A robot's forearm is a fork that swings on the head of the lower arm. Each side of the fork needs a short pivot, so two per robot and 300 a year.

Depths run inward from the fork's outer face. The fork has a 100 mm bore, 61 mm long, and six M10 threads on a 154 mm circle. A lip seal for a 100 mm shaft runs from 65 to 77. The taper roller bearing 30216 has an 80 mm bore, its cone's back face is at 78, and the cone is 26 mm wide. The pivot pushes that cone inward, and the fitter sets the preload with shims of about 0.5 mm under the pivot's head.

One pivot may carry 60 kN across its axis. There must be no play in the fork, yet the pivot has to come out again for service. A cap closes the outer end: a disc 106 × 5 mm, to lie flush, with a 50 mm plug 12 mm long.

Sixty kilonewtons act in the middle of the bearing, about 31 mm beyond the fork's inner face. That bends the 100 mm pilot with 1.9 kNm, or 20 MPa even with a 50 mm bore through it. Strength is no worry, so fit and removal shape the part.

I turn it from quenched and tempered 42CrMo4 and grind pilot and journal. In the fork the pilot measures 100.02 mm, a light press that leaves no play. It runs on past the fork to 78 mm, so the seal's lip has a ground surface, and its end is the shoulder that pushes the cone. The 80 mm journal is 27 mm long.

With one size over the pilot's whole length, the lip's track would be forced through the fork's 100 mm bore with 0.02 mm of press, and scored, each time the stub goes in or out. So I grind the pilot down to 99.95 mm from a depth of 61 mm to its end: that part slides through the bore with 0.05 mm to spare, and still suits a seal for a 100 mm shaft. A taper 1 mm long joins the two sizes and leads the press in.

The 190 mm flange clamps the shims with six M10 screws, heads sunk. Two M8 threads through the flange jack the stub out against its press. The outer face has a recess 112 mm across and 5 mm deep for the cap.

CAD program (build123d, mm):

```python
"""Elbow stub."""

import math
from build123d import *

SNUG = 0.02  # goes onto the pilot where it is pressed into the fork
PLAY = 0.05  # comes off the pilot past the fork, where the seal runs
FLANGE_SHIM_T = 0.5
PITCH = {3: 0.5, 4: 0.7, 5: 0.8, 6: 1, 8: 1.25, 10: 1.5, 12: 1.75, 16: 2, 20: 2.5, 24: 3}
CLEARANCE = {3: 3.4, 4: 4.5, 5: 5.5, 6: 6.6, 8: 9, 10: 11, 12: 13.5, 16: 17.5, 20: 22, 24: 25}
COUNTERBORE = {4: 8, 5: 10, 6: 11, 8: 15, 10: 18, 12: 20, 16: 26, 20: 33, 24: 48}
BEARING = {"6203": (17, 40, 12), "6206": (30, 62, 16), "6008": (40, 68, 15), "6011": (55, 90, 18), "6012": (60, 95, 18), "16016": (80, 125, 14), "61840": (200, 250, 24), "30209": (45, 85, 20.75), "30216": (80, 140, 28.25), "HK2016": (20, 26, 16), "HK4020": (40, 47, 20)}
ELBOW_STUB = dict(flange=190, t=18, pilot=100, fork=61, long=78, journal=27, pcd=154, bolt=10, jack=8, bearing="30216")
ELBOW_CAP_D = 106
ELBOW_CAP_T = 5
ELBOW_CAP_BORE = 50
HERE = Location()


def up(height):
    return Pos(0, 0, height)


def polar(radius, angle):
    return radius * math.cos(math.radians(angle)), radius * math.sin(math.radians(angle))


def circle_of(at, pcd, count, start=0):
    return [at * Pos(*polar(pcd / 2, start + 360 * k / count)) for k in range(count)]


def outline(points, at=HERE):
    """A face through points (u, v) or (u, v, corner radius), lying on at and looking along its z."""
    spots, runs = [Vector(p[0], p[1]) for p in points], []
    for k, here in enumerate(spots):
        a, b = (spots[k - 1] - here).normalized(), (spots[(k + 1) % len(spots)] - here).normalized()
        radius, half = (points[k] + (0,))[2], math.radians(a.get_angle(b)) / 2
        back = radius / math.tan(half)
        runs.append((here + a * back, here + (a + b).normalized() * radius * (1 / math.sin(half) - 1), here + b * back) if radius else (here,))
    edges = []
    for run, following in zip(runs, runs[1:] + runs[:1]):
        edges += [Edge.make_three_point_arc(*run)] if len(run) == 3 else []
        edges.append(Edge.make_line(run[-1], following[0]))
    face = Face(Wire(edges))
    return (face if face.normal_at().Z > 0 else Face(Wire([e.reversed() for e in edges[::-1]]))).moved(at)


def spun(section, at=HERE, mode=Mode.ADD):
    """Revolves a half section of points (diameter, height) or (diameter, height, corner radius) about the z axis of at."""
    revolve(outline([(p[0] / 2, *p[1:]) for p in section], at * Rot(90, 0, 0)), Axis(at), mode=mode)


def chamfered(section):
    """Replaces each point (diameter, height, chamfer) by the two ends of its chamfer."""
    points = []
    for k, (d, z, *size) in enumerate(section):
        for other in (section[k - 1], section[(k + 1) % len(section)]) if size else ():
            step = size[0] / math.hypot((other[0] - d) / 2, other[1] - z)
            points.append((d + (other[0] - d) * step, z + (other[1] - z) * step))
        points += [] if size else [(d, z)]
    return points


FEATURES = []  # each machined feature as it is modelled, for the machining programs


def noted(kind, **sizes):
    FEATURES.append(dict(kind=kind, **sizes))


def cut_at(places, section):
    """Takes a round tool's half section out at each place."""
    tool = Solid.revolve(outline([(d / 2, z) for d, z in section], Rot(90, 0, 0)), 360, Axis.Z)
    add([tool.moved(place) for place in places], mode=Mode.SUBTRACT)


def turned(section):
    """A piece turned about z from bar: points (diameter, height) or (diameter, height, chamfer)."""
    noted("turned", section=chamfered(section))
    spun(chamfered(section))


def drilled(places, d, depth, sunk=0, head=0):
    """Through holes, depth long below their places; with sunk, a counterbore of the diameter head stands so high above them."""
    noted("hole", places=places, d=d, depth=depth, sunk=sunk, head=head)
    cut_at(places, [(0, -depth), (d, -depth), (d, 0), *([(head, 0), (head, sunk), (0, sunk)] if sunk else [(0, 0)])])


def screw_holes(places, m, depth, sunk=0):
    drilled(places, CLEARANCE[m], depth, sunk, COUNTERBORE.get(m, 0))


def tapped(places, m, depth, through=False, pitch=None):
    pitch = pitch or PITCH[m]
    core, deep = round((m - pitch) * 4) / 4 if m > 12 else round(m - pitch + 0.001, 1), depth + 2 * pitch
    noted("tap", places=places, m=m, pitch=pitch, core=core, depth=depth, deep=deep, through=through)
    cut_at(places, [(0, 0), (m, 0), (m, -depth), *([(0, -depth)] if through else [(core, -depth), (core, -deep), (0, -deep - 0.18 * core)])])


def stub_screws(stub):
    return circle_of(up(stub["t"] - stub["bolt"] - 0.5), stub["pcd"], 6)


def pivot_stub(stub, inside):
    """A flanged pin, a light press in its fork, for a taper roller bearing and its seal; inside is its section from the outer face to the tip."""
    journal, pilot, shoulder, tip = BEARING[stub["bearing"]][0], stub["pilot"] + SNUG, -stub["long"], -stub["long"] - stub["journal"]
    track, inner = stub["pilot"] - PLAY, -stub["fork"]  # the seal's track slides through the fork's bore, which ends at inner
    turned([(journal, tip, 1), (journal, shoulder), (track - 2, shoulder), (track, shoulder + 2), (track, inner), (pilot, inner + 1), (pilot, FLANGE_SHIM_T), (stub["flange"], FLANGE_SHIM_T, 0.5), (stub["flange"], stub["t"], 1.5), *inside])
    screw_holes(stub_screws(stub), stub["bolt"], stub["t"] - stub["bolt"] - 0.5, stub["bolt"] + 0.5)
    tapped(circle_of(up(stub["t"]), stub["pcd"], 2, 90), stub["jack"], stub["t"], through=True)  # for jacking it out


face, tip = ELBOW_STUB["t"], -ELBOW_STUB["long"] - ELBOW_STUB["journal"]
with BuildPart() as stub:
    pivot_stub(ELBOW_STUB, [(ELBOW_CAP_D + 6, face, 0.5), (ELBOW_CAP_D + 6, face - ELBOW_CAP_T), (ELBOW_CAP_BORE, face - ELBOW_CAP_T, 1), (ELBOW_CAP_BORE, tip, 1)])

result = stub.part
```
